Design the turning shoulder of a six-axis arm, 300 a year, for coolant mist and 0 to 55 °C. Its datum is the top face and vertical axis of the base reducer, Ø142 with twelve M5 screws on Ø132; the harness rises through its middle. The shoulder axis lies 68 mm forward and 232 mm up. Its reducer bears 72 mm from the mid-plane (pilot Ø113, flange Ø138, twelve M6 on Ø125). Opposite, also at 72 mm, a bearing journal needs a Ø92 bore and six M5 on Ø106. The arm's hub between them is 116 mm wide and 81 mm in radius, and the arm swings from 85° back to 145° forward of upright. An 80 mm square motor, 130 mm long, drives it through a 515 mm T5 belt on pulleys of 36 and 40 teeth. Each axis peaks at 330 N·m. A fixed block behind, 92 to 119 mm from the base axis, rises 14 mm above the datum to stop the turn.

The part is a round column with two cheeks, hollow for motor, belt and harness. At 300 a year a cored sand casting in A356 gives that shape without much milling. It parts between the cheeks and has 6 mm walls and 1.1° of draft.

The cheeks' inner faces stand 60 mm from the middle, which leaves 2 mm beside the arm's hub. Both shoulder seats are finished in one clamping, so reducer and journal share one line.

The belt sets the motor's distance: (515 − 38 × 5) / 2 = 162.5 mm. The motor lies crosswise below the hub, where its 130 mm fit between the cheeks' outer faces, 204 mm apart.

The roof follows the arm's swing. Behind, it is flat but for its draft, which leaves 10 mm under the hub. In front it falls at 45°, which lets the arm come down past level. Both have a seat, sunk 1 mm, for a stop pad. A lug on the front of the column reaches 106 mm from the axis and meets the base's block.

The model, in build123d:

```python
"""Turret. +X is forward and +Y the belt side. Z counts from the base's underside: the datum, the base reducer's top face, lies at z = 258."""

import math
from collections import namedtuple
from build123d import *

J2_X, J2_Z = 68, 490
BELT_SIDE, CABLE_SIDE = SIDES = (1, -1)
DRAFT, STOCK, CORE_PRINT = 1.1, 2, 20
LEAD_IN = 0.5
THREAD = {3: 0.5, 4: 0.7, 5: 0.8, 6: 1, 8: 1.25, 10: 1.5}
DOWEL_L = {3: 8, 5: 10}  # of the diamond pins, by diameter; half stands in each piece
MARK_W, MARK_DEPTH = 3, 1.5  # an axis is at its reference angle when a gauge drops into the slots on both of its links
COLUMN_R = 86
TURRET_BOTTOM, TURRET_FLOOR, TURRET_WALL = 254, 268, 6
TURRET_TOP = 398
TURRET_SLOPE = 434  # x + z on the 45 degree face under the shoulder
TURRET_BACK_Y, TURRET_BACK_Z = 56, 277
J1_SEAT = 258
LUG_X, LUG_Y, LUG_Z = 106, 5.5, 258
CHEEK_IN, CHEEK_OUT = 60, 102
CHEEK = [(J2_X, J2_Z, 81), (1, 336, 61), (645, 56, -640)]  # circles that the outline wraps; a negative radius is hollow
CHEEK_SCREWS = [(104, 556), (1, 524), (-31, 422), (-53, 324), (19, 283.5), (80.5, 369), (132, 450)]
J2_PAD_X, J2_PAD = 64, (20, 36, 5)
J2_REAR_PAD_X = -64
J2_SPAN, J2_PULL, J2_MOTOR_Y = 162.5, -66.8, 82  # the belt's span and slope
J2_MOTOR = (J2_X - J2_SPAN * math.cos(math.radians(J2_PULL)), J2_Z + J2_SPAN * math.sin(math.radians(J2_PULL)))
TURRET_RUN = (0, -76, 285), (20, -98, 385)  # the harness under the shoulder cover
Cover = namedtuple("Cover", "depth bevel wall rim screw seat")
SHOULDER_COVER = Cover(24, 19, 3.5, TURRET_WALL, 4, 4)
Plug = namedtuple("Plug", "name long wide high deep towers rating grams")
SMALL_PLUG = Plug("Motor plug", 18, 12, 5, 5, [(x, s * 2.1, 3.2, 3.2) for x in (-5.6, -1.4, 5.6) for s in SIDES], "3 poles, earth and brake pair, 300 V 6 A", 4)
LARGE_PLUG = Plug("Large motor plug", 24, 16, 8, 7, [(x, s * 3.1, 4.8, 4.8) for x in (-8.3, -2.1, 8.3) for s in SIDES], "3 poles, earth and brake pair, 600 V 15 A", 9)
Motor = namedtuple("Motor", "name frame length flange pilot pcd screw screws shaft shaft_l plate pulley_at plug")
MOTOR_750 = Motor("Motor 750 W", 80, 130, 10, 70, 90, 6, 4, 19, 35, 6, 8, LARGE_PLUG)
MOTOR_100 = Motor("Motor 100 W", 40, 92, 6, 30, 46, 4, 2, 8, 20, 4, 5, SMALL_PLUG)
MOTOR_150 = MOTOR_100._replace(name="Motor 150 W", length=104)
Hat = namedtuple("Hat", "name od flange pcd body length body_pcd screw shaft bore end dowel")
J1_UNIT = Hat("J1 reducer", 142, 15, 132, 110, 42, 100, 5, 45, 36, 90, 5)
HAT_SCREWS = 12
Cup = namedtuple("Cup", "name od flange pcd screw screws pilot length boss out_pcd out_screw out_screws seat web dowel out_ring")  # out_ring: the O-ring round the output's bore
J2_UNIT = Cup("J2 reducer", 138, 12, 125, 6, 12, 113, 38, 80, 62, 10, 8, 72, 9, 5, (24, 1.5))
J5_UNIT = Cup("J5 reducer", 63, 5, 56.5, 3, 8, 50, 16.5, 36, 27, 4, 6, 41, 6, 3, (14, 1))
Bearing = namedtuple("Bearing", "name bore od width")
Spring = namedtuple("Spring", "strip waves")  # the wave spring that preloads a journal's bearing
Journal = namedtuple("Journal", "bearing spring flange thick pcd screw screws bore cable_way")  # the harness leaves between two screws, at this angle
J2_JOURNAL = Journal(Bearing("6814", 70, 90, 10), Spring(0.8, 6), 118, 5, 106, 5, 6, 60, 245.5)
Tie = namedtuple("Tie", "name radius reach thick deep")  # the bundle's radius, and the cast arm that it is tied to
TURRET_TIE = Tie("Turret cable tie", 13, 56, 6, 12)
TONGUE = 4
Plate = namedtuple("Plate", "name motor slots angle screw")
J1_PLATE = Plate("J1 motor plate", MOTOR_750, [(x, s * 54) for x in (-58, -38) for s in SIDES], 0, 6)
J2_PLATE = Plate("J2 motor plate", MOTOR_750, [(-49, 0), (49, 0), (-18, -50), (22, -50)], J2_PULL, 5)
J4_PLATE = Plate("J4 motor plate", MOTOR_150, [(17, 27.5), (-9, 27.5)], 0, 5)


def side(s, y, x=0, z=0):
    """A place on side s of a link, looking outward."""
    return Pos(x, s * y, z) * Rot(-90 * s, 0, 0)


def below(z, x=0, y=0):
    return Pos(x, y, z) * Rot(180, 0, 0)


def up(z):
    return Pos(0, 0, z)


def ring(place, pcd, count, start=None):
    start = 180 / count if start is None else start
    return [place * Rot(0, 0, start + k * 360 / count) * Pos(pcd / 2, 0) for k in range(count)]


def spots(place, points):
    return [place * Pos(*p) for p in points]


def outline(circles, inset=0.0):
    """The face inside a band that is wrapped anticlockwise round circles (x, y, r)."""
    circles, runs = [(x, y, r - inset) for x, y, r in circles], []
    for (x0, y0, r0), (x1, y1, r1) in zip(circles, circles[1:] + circles[:1]):
        runs.append(math.atan2(y1 - y0, x1 - x0) - math.acos((r0 - r1) / math.hypot(x1 - x0, y1 - y0)))
    point = lambda c, a: Vector(c[0] + c[2] * math.cos(a), c[1] + c[2] * math.sin(a))
    edges = []
    for k, c in enumerate(circles):
        a, b = runs[k - 1], runs[k]
        turn = (b - a) % math.tau if c[2] > 0 else -((a - b) % math.tau)
        edges.append(Edge.make_three_point_arc(point(c, a), point(c, a + turn / 2), point(c, b)))
        edges.append(Edge.make_line(point(c, b), point(circles[(k + 1) % len(circles)], b)))
    return Face(Wire(edges))


def oblong(x0, x1, y0, y1, r):
    """The corner circles of a rounded rectangle."""
    return [(x0 + r, y0 + r, r), (x1 - r, y0 + r, r), (x1 - r, y1 - r, r), (x0 + r, y1 - r, r)]


def rounded(points, r):
    """A polygon with its corners rounded."""
    face = Face(Wire.make_polygon(points))
    return face.fillet_2d(r, face.vertices())


def drafted(face, half, edge=0):
    """A side outline drawn out to both sides of the parting, with draft and rounded outer edges."""
    with BuildPart() as body:
        extrude(Plane.XZ * face, half, both=True, taper=DRAFT)
        if edge:
            fillet([e for e in body.edges() if abs(abs(e.center().Y) - half) < 0.01], edge)
    return body.part


def rim(half):
    """The inset at the parting that gives an outline its size this far from it."""
    return -half * math.tan(math.radians(DRAFT))


def slab(face, y0, y1, edge=0):
    """A side outline drawn straight from y0 to y1, its edges rounded."""
    solid = Solid.extrude(Pos(0, y0) * (Plane.XZ * face), (0, y1 - y0, 0))
    return solid.fillet(edge, [e for e in solid.edges() if e.bounding_box().size.Y < 0.01]) if edge else solid


def rod(place, d, length):
    """A cylinder that stands on a place; a negative length goes into it."""
    return place * up(min(length, 0)) * Solid.make_cylinder(d / 2, abs(length))


def cone(place, d0, d1, length):
    return place * Solid.make_cone(d0 / 2, d1 / 2, length)


def along(run, share, toward):
    """A place on a straight run of the harness: Z along it, X forward or backward."""
    start, z = Vector(run[0]), (Vector(run[1]) - Vector(run[0])).normalized()
    return Location(Plane(start + (Vector(run[1]) - start) * share, x_dir=Vector(0, 1, 0).cross(z) * toward, z_dir=z))


def block(x0, x1, y0, y1, z0, z1):
    return Pos(x0, y0, z0) * Solid.make_box(x1 - x0, y1 - y0, z1 - z0)


def both(solid):
    return [solid, solid.mirror(Plane.XZ)]


def take(*solids):
    add(list(solids), mode=Mode.SUBTRACT)


Feature = namedtuple("Feature", "kind places d depth region")
FEATURES = []


def noted(kind, places, d=0, depth=0, region=None):
    FEATURES.append(Feature(kind, places if isinstance(places, list) else [places], d, depth, region))
    return FEATURES[-1].places


def faced(place, stock=STOCK + 3):
    """All that stands above a plane is milled away."""
    noted("face", place, depth=stock)
    take(rod(place, 1200, stock))


def pocket(place, region, stock):
    """A milled floor: what stands up to stock above it, within the region, is removed."""
    take(*(p * Solid.extrude(region, (0, 0, stock)) for p in noted("pocket", place, depth=stock, region=region)))


def bored(places, d, depth, seat=False):
    """A milled round recess; a seat is finished to H7 and has a lead-in."""
    places = noted("seat" if seat else "round", places, d, depth)
    take(*(rod(p, d, -depth) for p in places))
    if seat:
        take(*(cone(p * up(-LEAD_IN), d, d + 2 * LEAD_IN, LEAD_IN) for p in places))


def slot(length, width):
    return outline([(s * (length - width) / 2, 0, width / 2) for s in SIDES])


def marked(places, length):
    """A slot for the zeroing gauge, along the X of a place on the surface."""
    pocket([p * up(-MARK_DEPTH) for p in places], slot(length, MARK_W), MARK_DEPTH + 1)


def drill_shape(d, depth):
    """A drilled hole with its 140 degree point."""
    point = d / 2 * math.tan(math.radians(20))
    return Solid.revolve(Face(Wire.make_polygon([(0, 0, 0), (d / 2, 0, 0), (d / 2, 0, -depth), (0, 0, -depth - point)])), 360, Axis.Z)


def drilled(places, d, depth, kind="drill"):
    take(*(p * drill_shape(d, depth) for p in noted(kind, places, d, depth)))


def tapped(places, d, depth, kind="tap"):
    hole = drill_shape(tap_drill(d), depth + 2 * THREAD[d]).fuse(rod(Pos(), d, -depth))
    take(*(p * hole for p in noted(kind, places, d, depth)))


def doweled(places, d, through=0):
    """Reamed for half of a dowel, or through a wall."""
    drilled(places, d, through + 2 if through else DOWEL_L[d] / 2 + 1, "ream")


def tap_drill(d):
    return round(d - THREAD[d] + 0.01, 1)


def cast(skin, rooms=()):
    """The raw casting: its skin less its cores."""
    noted("cast", Pos(), region=(skin, rooms))
    add(skin)
    if rooms:
        take(*rooms)


J2_MOTOR_AT = side(BELT_SIDE, J2_MOTOR_Y, *J2_MOTOR)
J2_PADS_AT = [Pos(J2_PAD_X, 0, TURRET_SLOPE - J2_PAD_X) * Rot(0, 45, 0) * up(-1), Pos(J2_REAR_PAD_X, 0, TURRET_TOP - 1)]
TURRET_TIE_AT = along(TURRET_RUN, 0.38, 1)
TURRET_EARTH_AT = side(CABLE_SIDE, 94, 42, 328)


def plate_holes(plate, place):
    """The mouths of the holes under a motor plate's slots."""
    if plate in (J1_PLATE, J4_PLATE):
        return [p * up(plate.motor.plate) * Rot(180, 0, 0) for p in spots(place, plate.slots)]
    return spots(place, plate.slots)


def dowel_at(place, pcd):
    """Midway between two screws of a ring."""
    return place * Pos(pcd / 2, 0)


def pad_outline(size, play=0.0, corner=3.2):
    return outline(oblong(-size[0] / 2, size[0] / 2, -size[1] / 2, size[1] / 2, corner), -play)


def earth_boss(place, root=(0, 0)):
    """For a link's bonding lugs, with a web from the wall at root."""
    return place * up(STOCK) * Solid.extrude(outline([(0, 0, 5.5), (*root, 3)]) if any(root) else Face(Wire.make_circle(5.5)), (0, 0, -12))


def earth_thread(place):
    bored(place * up(STOCK + 0.5), 13, STOCK + 0.5)
    tapped(place, 5, 12)


def tie_arm(place, tie):
    """Cast from the wall to the harness, with a tongue for its cable tie."""
    return [place * block(tie.radius, tie.reach, -tie.thick / 2, tie.thick / 2, 6, 6 + tie.deep), place * block(tie.radius, tie.radius + TONGUE, -TONGUE, TONGUE, -6, 6 + tie.deep)]


def cheek_seats(unit, journal, x, z, inner):
    """The outer link of a fork joint: the reducer's seat on the belt side, the journal's on the cable side."""
    for s, flange, pilot, bolted, turn in ((BELT_SIDE, unit.od, unit.pilot, unit, 0), (CABLE_SIDE, journal.flange, journal.bearing.od + 2, journal, journal.cable_way)):
        seat, wall = side(s, unit.seat, x, z), unit.seat - inner
        bored(seat * up(STOCK + 1), flange + 1, STOCK + 1)
        bored(seat, pilot, wall + 1, seat=True)
        tapped(ring(seat * Rot(0, 0, turn), bolted.pcd, bolted.screws), bolted.screw, wall + 2 * THREAD[bolted.screw])
    doweled(dowel_at(side(BELT_SIDE, unit.seat, x, z), unit.pcd), unit.dowel, (unit.seat - inner) * (unit is J5_UNIT))


def cheek_cores(unit, journal, x, z, inner):
    return [rod(side(s, inner - 1, x, z), d - 2 * STOCK - 1, unit.seat + STOCK + 2 - inner) for s, d in ((BELT_SIDE, unit.pilot), (CABLE_SIDE, journal.bearing.od + 2))]


def trays(circles, wall, floor, top, screws, screw, unit, journal, x=0, z=0):
    """The cores of the rooms under a pair of side covers, with their prints; the screws' bosses and the joint's seats stay metal."""
    with BuildPart() as core:
        extrude(Pos(0, floor) * (Plane.XZ * outline(circles, wall + rim(top - floor))), top + CORE_PRINT - floor, dir=(0, 1, 0), taper=DRAFT)
        fillet(core.edges().group_by(Axis.Y)[0], 2)
        take(*(cone(side(1, floor - 1, *p), 2 * screw + 3, 2 * screw + 3.1, top + STOCK + 1 - floor) for p in screws))
    seats = [rod(side(s, floor - 1, x, z), d, unit.seat + STOCK + 1 - floor) for s, d in ((BELT_SIDE, unit.od), (CABLE_SIDE, journal.flange))]
    return [half - seat for half, seat in zip(both(core.part), seats)]


def tube_seat(place, unit, wall):
    """The bore of a cable guide tube, and the recess in which the reducer traps its collar."""
    bored(place, unit.bore + 6, 2)
    bored(place * up(-2), unit.bore - 1, wall - 2, seat=True)


inner, low = COLUMN_R - TURRET_WALL, TURRET_BOTTOM - STOCK + rim(COLUMN_R)
roof = lambda drop, back: [(back, TURRET_TOP - drop), (TURRET_SLOPE - TURRET_TOP - drop * 0.41, TURRET_TOP - drop), (150 - drop * 1.41, TURRET_SLOPE - 150)]
with BuildPart() as skin:
    add(rod(up(low - 1), 2 * COLUMN_R, 200) & drafted(Face(Wire.make_polygon([(-100, low), (150, low), *roof(-2.5, -100)[::-1]])), COLUMN_R + 1))
    add(drafted(outline(oblong(-COLUMN_R - 1.5, 0, TURRET_BACK_Z, TURRET_TOP + 2, 9)), TURRET_BACK_Y, 6))
    add(drafted(outline(CHEEK, rim(CHEEK_OUT)), CHEEK_OUT + STOCK))
    add(drafted(rounded([(80, LUG_Z), (LUG_X, LUG_Z), (LUG_X, LUG_Z + 20), (LUG_X - 14, LUG_Z + 33), (80, LUG_Z + 33)], 1.5), LUG_Y))
gap = drafted(rounded([*roof(0, -105), (175, TURRET_SLOPE - 150), (175, 595), (-105, 595)], 8), CHEEK_IN)
gap += [p * Solid.extrude(pad_outline(J2_PAD, 0.8), (0, 0, 3)) for p in J2_PADS_AT]
with BuildPart() as room:
    add(rod(up(TURRET_FLOOR), 2 * inner, 200) & slab(Face(Wire.make_polygon([(-100, low), (150, low), *roof(TURRET_WALL, -100)[::-1]])), -90, 90))
    add(slab(outline(oblong(-inner, 0, TURRET_BACK_Z + 7, TURRET_TOP - TURRET_WALL, 5)), TURRET_WALL - TURRET_BACK_Y, TURRET_BACK_Y - TURRET_WALL))
    add(trays(CHEEK, TURRET_WALL, CHEEK_IN + TURRET_WALL, CHEEK_OUT, CHEEK_SCREWS, SHOULDER_COVER.screw, J2_UNIT, J2_JOURNAL, J2_X, J2_Z))
    add(slab(outline(oblong(J2_MOTOR[0] - 42, J2_MOTOR[0] + 42, J2_MOTOR[1] - 43, J2_MOTOR[1] + 43, 14)), -70, 70))
    take(*(rod(p * up(STOCK), 13, -26) for p in plate_holes(J2_PLATE, J2_MOTOR_AT)))
    add(slab(outline([(-39, 343, 13), (-20, 343, 20)]), -70, -40))  # a window for the J2 motor's leads
    take(*tie_arm(TURRET_TIE_AT, TURRET_TIE), earth_boss(TURRET_EARTH_AT))
    add(cheek_cores(J2_UNIT, J2_JOURNAL, J2_X, J2_Z, CHEEK_IN))
with BuildPart() as turret:
    cast(skin.part, [room.part, gap])
    faced(below(TURRET_BOTTOM))
    bored(below(TURRET_BOTTOM), J1_UNIT.od, J1_SEAT - TURRET_BOTTOM, seat=True)
    tube_seat(below(J1_SEAT), J1_UNIT, TURRET_FLOOR - J1_SEAT + 1)
    tapped(ring(below(J1_SEAT), J1_UNIT.pcd, HAT_SCREWS), J1_UNIT.screw, 12.5)
    doweled(dowel_at(below(J1_SEAT), J1_UNIT.pcd), J1_UNIT.dowel)
    for s in SIDES:
        faced(side(s, CHEEK_OUT))
        tapped([side(s, CHEEK_OUT, *p) for p in CHEEK_SCREWS], SHOULDER_COVER.screw, 9)
    cheek_seats(J2_UNIT, J2_JOURNAL, J2_X, J2_Z, CHEEK_IN)
    bored([p * up(STOCK + 1) for p in plate_holes(J2_PLATE, J2_MOTOR_AT)], 14, STOCK + 1)
    tapped(plate_holes(J2_PLATE, J2_MOTOR_AT), J2_PLATE.screw, 12)
    earth_thread(TURRET_EARTH_AT)
    marked([below(LUG_Z, LUG_X - 4)], 14)  # J1, in the lug's underside, over a slotted pointer on the base
    marked([Pos(J2_X, s * (CHEEK_IN + 6), J2_Z + CHEEK[0][2] + 0.5) * Rot(0, 0, 90) for s in SIDES], 18)  # J2

result = turret.part
```
